The book on a reading robot slopes at up to 45° and rests on a ledge that a carer slides to suit its height. The same piece carries the servo of a blade that sweeps pages over.

Datum: the bed's lower edge, Z 0 on its face.

- Bed: 220 wide. A shelf 10 below the face runs 25.5 beyond the edge.
- Central dovetail channel: 16.3 wide at the face, 10 deep, flanks 25° to a depth of 8.5, 61 long. Its mouth is 3 wider on each side at the edge, and tapers to this width over the first 3 mm.
- Two 5 mm screw bodies, 10 apart and 10 inside the edge, stand 3.1 up from the channel's floor. Each pushes up with 9 N and may act as a stop.
- The ledge's face travels from 17 to 60 below the edge. Book: 20 thick, 0.5 kg.
- Servo: shaft upright, 38.5 behind the ledge's face, flange at Z 20. Case 40.7 × 19.8, 26.3 deep below the flange, shaft 10 off centre; flange 54 long, M4 holes 49 × 10; the lead leaves at the shaft's end. Stall 1.0 N·m.
- The blade passes at Z 40.5.
- Five a year.

The book pushes only 3.5 N down the slope, so a ledge 7 thick is ample. At 30 high it holds a 20 mm book and stays 10.5 under the blade. The tongue is 60 long and keeps 17 in the channel at the outer stop, where two closed grooves meet the screw bodies.

The servo's long end points toward the ledge, which keeps the bracket to 59.5 mm. Its flange then reaches into the ledge, so the ledge is notched there down to Z 20. The two screws at that end are long, and their nuts lie below the bed's face, away from the book. The other two nuts and the lead are reached through a passage under the bracket's outer end.

It is a PETG print on its flat underside, layers along the tongue. Gussets join bracket and ledge. Thumb grips on the bracket's sides lie in line with the tongue, so a push doesn't jam it.

The part in FreeCAD (millimetres):

```python
"""Bottom guide. Origin in the middle of the ledge's face, level with the bed."""

import math
import FreeCAD as App
import Part
from FreeCAD import Vector

FIT = 0.3  # sliding play between prints
LEAD_IN = 0.5
M4_CLEAR = 4.5
M4_NUT = 7
BED_W = 220
BED_STEP = -43
CHANNEL_W, CHANNEL_DEPTH, FLANK_DEPTH, FLANK_ANGLE, MOUTH = 16.3, 10, 8.5, 25, 3
BOTTOM_PLUNGER_Y = -33
PLUNGER_PAIR = 10
PLUNGER_D = 5
PLUNGER_UP = 3.1
GRIP_PITCH, GRIP_DEPTH = 3, 0.8  # thumb grips in line with the tongues, where a push can't cock them
SERVO_OFFSET = 10
SERVO_WINDOW, SERVO_PITCH = (41.6, 20.5), (49, 10)
SERVO_NOTCH = (3.5, 7.8)  # in the window's end, so that the servo goes straight in with its grommet
SERVO_LIP, LEDGE_LIP = 4, 22  # between flange and captive nut; the two nuts at the ledge lie below the bed's face
SERVO_HOLES = [(SERVO_OFFSET + a * SERVO_PITCH[0] / 2, b * SERVO_PITCH[1] / 2) for a in (-1, 1) for b in (-1, 1)]
PLATE_T = 10
BOTTOM_SET, BOTTOM_OUT = 10, 33  # pulled out as set; further to the stop, for a book 216 high
APRON, BOTTOM_TONGUE, LEDGE_T, LEDGE_H = 17, 60, 7, 30
BRACKET_W, BRACKET_L, BRACKET_H, GUSSET, GUSSET_H = 32, 59.5, 20, 9, 12
SWEEPER_OUT = 38.5  # from the ledge's face to the shaft


def frame(origin, z, x):
    return App.Placement(Vector(*origin), App.Rotation(x, z.cross(x), z, "ZXY"))


X, Y, Z = Vector(1, 0, 0), Vector(0, 1, 0), Vector(0, 0, 1)


def outline(points):
    points = [Vector(*p) for p in points]
    return Part.makePolygon(points + points[:1])


def dovetail(length, play=0.0, tip=0.0):
    """A channel or tongue from its mouth at x = 0 toward -x, with its top at z = 0."""
    flare = FLANK_DEPTH * math.tan(math.radians(FLANK_ANGLE))
    stations = [(0, MOUTH), (-MOUTH, 0), (tip - length, 0)] + [(-length, -tip)] * bool(tip)
    parts = []
    for (x, wider), (next_x, next_wider) in zip(stations, stations[1:]):
        top, floor = CHANNEL_W / 2 - play + wider, play - CHANNEL_DEPTH
        side = [(x, 0, floor), (x, top + flare, floor), (x, top + flare, -FLANK_DEPTH), (x, top, 0), (x, 0, 0)]
        # Each half runs parallel to its own flank
        half = Part.Face(outline(side)).extrude(Vector(next_x - x, next_wider - wider, 0))
        parts += [half, half.mirror(Vector(0, 0, 0), Y)]
    return parts[0].multiFuse(parts[1:]).removeSplitter()


def tongue(length, reach, lanes=(0,)):
    """It slides in a channel. A plunger runs in each groove under it, and meets the groove's end when it is reach from the tongue's root."""
    start = 2
    slide = dovetail(length, FIT, LEAD_IN)
    end, width = reach + PLUNGER_D / 2, PLUNGER_D + 4 * FIT
    for y in lanes:
        slide = slide.cut(Part.makeBox(end - start, width, PLUNGER_UP, Vector(-end, y - width / 2, FIT - CHANNEL_DEPTH)))
    return slide


def grip(count, length):
    """V grooves side by side along x, each running along y, in the face z = 0."""
    grooves = []
    for i in range(count):
        x = (i - (count - 1) / 2) * GRIP_PITCH
        y = -length / 2
        diamond = outline([(x + GRIP_DEPTH, y, 0), (x, y, GRIP_DEPTH), (x - GRIP_DEPTH, y, 0), (x, y, -GRIP_DEPTH)])
        grooves.append(Part.Face(diamond).extrude(Vector(0, length, 0)))
    return Part.makeCompound(grooves)


def nut_pocket(flats, depth, way_out, width):
    """A hexagon with its corners along x, down from z = 0, open by a slot of that width toward the angle way_out."""
    radius = (flats + FIT) / 2 / math.cos(math.radians(30))
    corners = [(radius * math.cos(math.radians(a)), radius * math.sin(math.radians(a)), 0) for a in range(0, 360, 60)]
    hexagon = Part.Face(outline(corners)).extrude(Vector(0, 0, -depth))
    slot = Part.makeBox(1.5 * flats, width, depth, Vector(0, -width / 2, -depth))
    return hexagon.fuse(slot.rotated(Vector(0, 0, 0), Z, way_out))


def servo_seat(depth, far_lip=SERVO_LIP):
    """Window, grommet notch, screw holes and nut pockets for a standard servo, down from the face that its flange lies on."""
    length, width = SERVO_WINDOW
    rims = []
    for z, wider in [(0, LEAD_IN), (-LEAD_IN, 0)]:
        a, b = length / 2 + wider, width / 2 + wider
        rims.append(outline([(SERVO_OFFSET + i * a, j * b, z) for i, j in ((-1, -1), (1, -1), (1, 1), (-1, 1))]))
    lead_in = Part.makeLoft(rims, True, True)
    end = SERVO_OFFSET - length / 2
    tools = [
        Part.makeBox(length, width, depth - LEAD_IN, Vector(end, -width / 2, -depth)),
        Part.makeBox(2 * SERVO_NOTCH[0], SERVO_NOTCH[1], depth, Vector(end - SERVO_NOTCH[0], -SERVO_NOTCH[1] / 2, -depth)),
    ]
    for x, y in SERVO_HOLES:
        tools.append(Part.makeCylinder(M4_CLEAR / 2, depth, Vector(x, y, -depth)))
    for holes, lip, turn in ((SERVO_HOLES[:2], SERVO_LIP, -90), (SERVO_HOLES[2:], far_lip, 90)):
        pocket = nut_pocket(M4_NUT, depth - lip, 90, 0.6 * M4_NUT)
        for x, y in holes:
            place = App.Placement(Vector(x, y, -lip), App.Rotation(Z, turn))
            tools.append(pocket.transformed(place.toMatrix()))
    return lead_in.multiFuse(tools)


floor = FIT - CHANNEL_DEPTH
profile = [(APRON, floor), (APRON, 0), (0, 0), (0, LEDGE_H), (-LEDGE_T, LEDGE_H), (-LEDGE_T, floor)]
guide = Part.Face(outline([(-BED_W / 2, y, z) for y, z in profile])).extrude(Vector(BED_W, 0, 0))
slide = tongue(BOTTOM_TONGUE, BOTTOM_PLUNGER_Y - BED_STEP + BOTTOM_SET + BOTTOM_OUT, (-PLUNGER_PAIR / 2, PLUNGER_PAIR / 2))
slide = slide.transformed(frame((0, APRON, 0), Z, Y * -1).toMatrix())

# Servo bracket, its gussets, and the notch in the ledge
half = BRACKET_W / 2
bracket = Part.makeBox(BRACKET_W, BRACKET_L, BRACKET_H - floor, Vector(-half, -BRACKET_L, floor))
gussets = Part.Face(outline([
    (-half - GUSSET, -LEDGE_T, floor),
    (-half, -LEDGE_T - GUSSET, floor),
    (half, -LEDGE_T - GUSSET, floor),
    (half + GUSSET, -LEDGE_T, floor),
])).extrude(Vector(0, 0, GUSSET_H - floor))
guide = guide.multiFuse([slide, bracket, gussets]).removeSplitter()
guide = guide.cut(Part.makeBox(BRACKET_W, 2 * LEDGE_T, LEDGE_H, Vector(-half, -LEDGE_T, BRACKET_H)))
seat = servo_seat(BRACKET_H - floor, LEDGE_LIP)
guide = guide.cut(seat.transformed(frame((0, -SWEEPER_OUT, BRACKET_H), Z, Y).toMatrix()))

# Way for the servo's lead and the outer nuts, and the thumb grips
guide = guide.cut(Part.makeBox(
    SERVO_WINDOW[1], BRACKET_L, BRACKET_H - floor - PLATE_T,
    Vector(-SERVO_WINDOW[1] / 2, -SWEEPER_OUT - BRACKET_L, floor),
))
for s in (-1, 1):
    place = frame((s * BRACKET_W / 2, -SWEEPER_OUT, floor / 2), X * s, Y)
    guide = guide.cut(grip(6, -floor).transformed(place.toMatrix()))

result = guide.removeSplitter()
Part.show(result)
```
